First gear of a small toy drive: it sits on the motor and turns a moulded acetal wheel.

The motor's shaft is 2 mm thick, knurled, and stands 9.5 mm out of the motor's face; take that face as datum. The wheel has 28 teeth of module 0.5 at 20°, with a profile shift of -0.3. Its axis is 9.5 mm from the shaft, and its teeth lie from 6.0 to 8.5 mm above the face.

The motor runs at 9,000 rpm, in both directions. It gives 1 mN m in normal running and about 3 mN m when the wheels are blocked. The pinion must not slip or creep along the shaft. The gearbox is greased and closed, for indoor use, and should be quiet. The ratio wanted is 2.8. We fit two per toy, 200,000 a year.

A ratio of 2.8 against 28 teeth means 10 teeth, and 0.5 × (10 + 28) / 2 gives the 9.5 mm between centres.

Ten standard teeth would be thin at the root. A profile shift of +0.3 answers the wheel's -0.3, keeps the distance and makes the tooth 0.84 mm thick at the pitch circle instead of 0.74. The tip is 6.2 mm across and the root 4.05 mm, so 1.05 mm of plastic remains round the bore.

At 3 mN m the tooth force is only 0.003 / 0.0025 = 1.2 N, so moulded acetal is ample, and it runs more quietly than metal.

The bore is 1.95 mm, a press fit of 0.05 mm on the knurled shaft, with a lead-in at both ends so that it can be pressed on either way round. The length of 4.5 mm gives that fit its grip. Pressed flush with the shaft's end, the pinion covers 5.0 to 9.5 mm, which is 1 mm beyond the wheel on each side.

The part in CadQuery (millimetres):

```python
"""Motor pinion. z = 0 is its end toward the motor, 5.0 mm above the motor's face."""

import math
import cadquery as cq

PIN_PRESS = 1.95
MODULE = 0.5
PRESSURE_ANGLE = 20
SHIFT = 0.3
TOOTH_THINNING = 0.05
PINION_TEETH = 10
MOTOR_PINION_LENGTH = 4.5


def polar(radius, angle):
    return radius * math.cos(math.radians(angle)), radius * math.sin(math.radians(angle))


def teeth(count, module, z0, z1):
    """A spur gear's body, with a tooth along +X. Pinions are shifted out and wheels in, and the flanks are arcs through the involute."""
    shift, pitch, angle = SHIFT if count == PINION_TEETH else -SHIFT, module * count / 2, math.radians(PRESSURE_ANGLE)
    base, root, tip = pitch * math.cos(angle), pitch + module * (shift - 1.25), pitch + module * (shift + (0.9 if count == PINION_TEETH else 1))
    thick = module * (math.pi / 2 + 2 * shift * math.tan(angle)) - TOOTH_THINNING

    def involute(a):
        return math.tan(a) - a

    def half(r):
        return math.degrees(thick / (2 * pitch) + involute(angle) - involute(math.acos(min(base / r, 1))))

    def spot(r, middle, way):
        return polar(r, middle + way * half(r))

    start = max(base, root)
    mid = (start + tip) / 2
    outline = cq.Workplane("XY", origin=(0, 0, z0))
    for k in range(count):
        middle = 360 * k / count
        foot = spot(root, middle, -1)
        outline = outline.lineTo(*foot) if k else outline.moveTo(*foot)
        if root < start:
            outline = outline.lineTo(*spot(start, middle, -1))
        outline = (
            outline.threePointArc(spot(mid, middle, -1), spot(tip, middle, -1))
            .lineTo(*spot(tip, middle, 1))
            .threePointArc(spot(mid, middle, 1), spot(start, middle, 1))
        )
        if root < start:
            outline = outline.lineTo(*spot(root, middle, 1))
    return outline.close().extrude(z1 - z0)


def bore(d, z0, z1, lead=0.25):
    """A straight hole with a lead-in at both ends."""
    return (
        cq.Workplane("XZ")
        .polyline([(0, z0), (d / 2 + lead, z0), (d / 2, z0 + lead), (d / 2, z1 - lead), (d / 2 + lead, z1), (0, z1)])
        .close()
        .revolve(360, (0, 0), (0, 1))
    )


gear = teeth(PINION_TEETH, MODULE, 0, MOTOR_PINION_LENGTH).cut(bore(PIN_PRESS, 0, MOTOR_PINION_LENGTH))

result = gear
```
